Between a robot's tool stem and its welding torch there is a bracket to design, 20 a year. Distances are from the tool flange, along the stem's axis. The stem is 16 mm in diameter and ends at 137 mm, with its last 72 mm free to grip and a 6 × 30 mm cross pin at 125 mm, square to the plane of stem and torch. The torch's body is a 42 mm cylinder; its axis lies in one plane with the stem's, at 25 degrees to it, and passes a point 210 mm out and 135 mm to the side, with the nozzle leaning in toward the stem's axis. The torch has an M4 thread in the side that faces away from the stem, 16 mm back from that point. After a torch change the nozzle must return to its place. The load is 60 N, close to the arc; in a strike the stem can twist it with 150 N m.

Two round grips at 25 degrees and an arm between them make one milled piece of 6061-T6. Making it in one keeps the angle, on which the nozzle's place depends, out of any joint. A strike's 150 N m on the 24 × 20 mm arm gives 150,000 / 1,600 = 94 MPa, and at worst about twice that where the slit divides it, which this alloy bears.

The torch's grip is 32 mm high and 50 mm across, leaving a 4 mm wall. The stem's is 24 mm high and 40 mm across. The ears of both point into the arm, so nothing sticks out toward the work. Each has a 2 mm slit, and one M6 screw closes it. The slits are wire-cut from the bores, straight out to 52 mm from the torch's axis and 47 mm from the stem's, with the piece set up once for each. A 63 mm saw, working from both faces, can't cut them: at 22.5 mm deep its centre is only 9 mm off the face, and the collars that hold its 16 mm bore need more than the 18 mm across that this leaves.

Clamping alone could let either part turn. The cross pin fixes the bracket on the stem; its hole is blind, so the pin can't fall through. A countersunk M4 screw, on the side away from the ears, draws the torch to the same height and angle each time.

CAD program (OpenSCAD, mm):

```openscad
/* Torch bracket. The origin lies on the torch's axis, in the foot of its grip: 210 mm out from the tool flange and 135 mm to the side.
z runs back along the torch, away from the nozzle; the stem lies toward -x. */

$fn = 96;
eps = 0.01;

FLANGE_L = 180; // J5 to the tool flange
HAND_LEAN = 25; // leaning forward from plumb
CLEAR_M4 = 4.5;
CLEAR_M6 = 6.6;
SINK_M6 = 11;
POINT = 140; // drill point
LEAD_IN = 0.5;
STEM_D = 16;
STEM_L = 137;
TORCH_AT = [287, -296]; // foot of its clamp, from J5
CLAMP_H = 32;
CLAMP_D = 50;
BOSS_H = 24;
BOSS_D = 40;
CRANK_W = 20;
EAR_W = 28;
EAR_R = 6; // inside corners
CRANK_R = 10;
// where the crank bends: out from the stem, back from the torch
CRANK_TOP = [52, 51];
CRANK_FOOT = [38, 72];
CLAMP_EAR = 42;
BOSS_EAR = 30;
CLAMP_PINCH = 31;
BOSS_PINCH = 18;
// slits of the pinch clamps, wire-cut from the bores: width, and how far out from each axis
SLIT_W = 2;
CLAMP_SLIT = 52;
BOSS_SLIT = 47;
CROSS_PIN = [6, 30];
LOCATOR_M = 4;
LOCATOR_SINK = 0.5;
TORCH_D = 42;

// foot of the stem's boss, on the torch bracket: x and z
BOSS_AT = [
    (FLANGE_L + STEM_L) * sin(HAND_LEAN) - TORCH_AT[0],
    -(FLANGE_L + STEM_L) * cos(HAND_LEAN) - TORCH_AT[1]
];

function on_boss(out, up) = BOSS_AT + [
    out * cos(HAND_LEAN) - up * sin(HAND_LEAN),
    out * sin(HAND_LEAN) + up * cos(HAND_LEAN)
];

PINCH_SPOTS = [[-CLAMP_PINCH, CLAMP_H / 2], on_boss(BOSS_PINCH, BOSS_H / 2)];
PINCH_SINK = 7;
CROSS_PIN_AT = on_boss(0, BOSS_H / 2);
CROSS_PIN_DEEP = BOSS_D / 2 + CROSS_PIN[1] / 2 + 1;

module at_clamp() {
    rotate([0, 0, 180]) children();
}

module at_boss() {
    translate([BOSS_AT[0], 0, BOSS_AT[1]]) rotate([0, -HAND_LEAN, 0]) children();
}

// Holes (or pins) between two levels.
module rounds(at, d, z0, z1) {
    for (p = at)
        translate([p[0], p[1], min(z0, z1)]) cylinder(d = d, h = abs(z1 - z0));
}

// Blind holes with the drill's point, upward from the face.
module drilled(at, d, face, depth) {
    rounds(at, d, face - eps, face + depth);
    for (p = at)
        translate([p[0], p[1], face + depth])
            cylinder(d1 = d, d2 = 0, h = d / 2 / tan(POINT / 2));
}

// A round clamp with its ears, which point to +x.
module clamp_plan(d, ear) {
    offset(r = -EAR_R) offset(delta = EAR_R) {
        circle(d = d);
        translate([0, -EAR_W / 2]) square([ear, EAR_W]);
    }
}

module clamp_cut(high, bore, slit) {
    translate([0, 0, -eps]) cylinder(d = bore, h = high + 2 * eps);
    // the wire cuts right through, along the bore
    translate([0, -SLIT_W / 2, -CLAMP_D]) cube([slit, SLIT_W, 2 * CLAMP_D]);
}

module crank_outline() {
    offset(r = -CRANK_R) offset(delta = CRANK_R)
        polygon([
            [0, 0],
            [0, CLAMP_H],
            [-CRANK_TOP[1], CLAMP_H],
            on_boss(CRANK_TOP[0], BOSS_H),
            on_boss(0, BOSS_H),
            on_boss(0, 0),
            on_boss(CRANK_FOOT[0], 0),
            [-CRANK_FOOT[1], 0]
        ]);
}

difference() {
    union() {
        rotate([90, 0, 0])
            linear_extrude(height = CRANK_W, center = true) crank_outline();
        at_clamp() linear_extrude(height = CLAMP_H) clamp_plan(CLAMP_D, CLAMP_EAR);
        at_boss() linear_extrude(height = BOSS_H) clamp_plan(BOSS_D, BOSS_EAR);
    }

    at_clamp() clamp_cut(CLAMP_H, TORCH_D, CLAMP_SLIT);
    at_boss() clamp_cut(BOSS_H, STEM_D, BOSS_SLIT);

    // lead-in for the torch
    translate([0, 0, -eps])
        cylinder(r1 = TORCH_D / 2 + LEAD_IN + eps, r2 = TORCH_D / 2 - eps, h = LEAD_IN + 2 * eps);

    // countersunk locator screw
    translate([CLAMP_D / 2 + eps, 0, CLAMP_H / 2]) rotate([0, -90, 0]) {
        sink_r = 1.12 * LOCATOR_M + LOCATOR_SINK + eps;
        cylinder(d = CLEAR_M4, h = CLAMP_D / 4 + eps);
        cylinder(r1 = sink_r, r2 = 0, h = sink_r);
    }

    // pinch screws and cross pin
    rotate([90, 0, 0]) {
        drilled([CROSS_PIN_AT], CROSS_PIN[0], -BOSS_D / 2, CROSS_PIN_DEEP);
        rounds(PINCH_SPOTS, 6, 0, CLAMP_D);
        rounds(PINCH_SPOTS, CLEAR_M6, 0, -CLAMP_D);
        rounds(PINCH_SPOTS, SINK_M6, PINCH_SINK - EAR_W / 2, -CLAMP_D);
    }
}
```
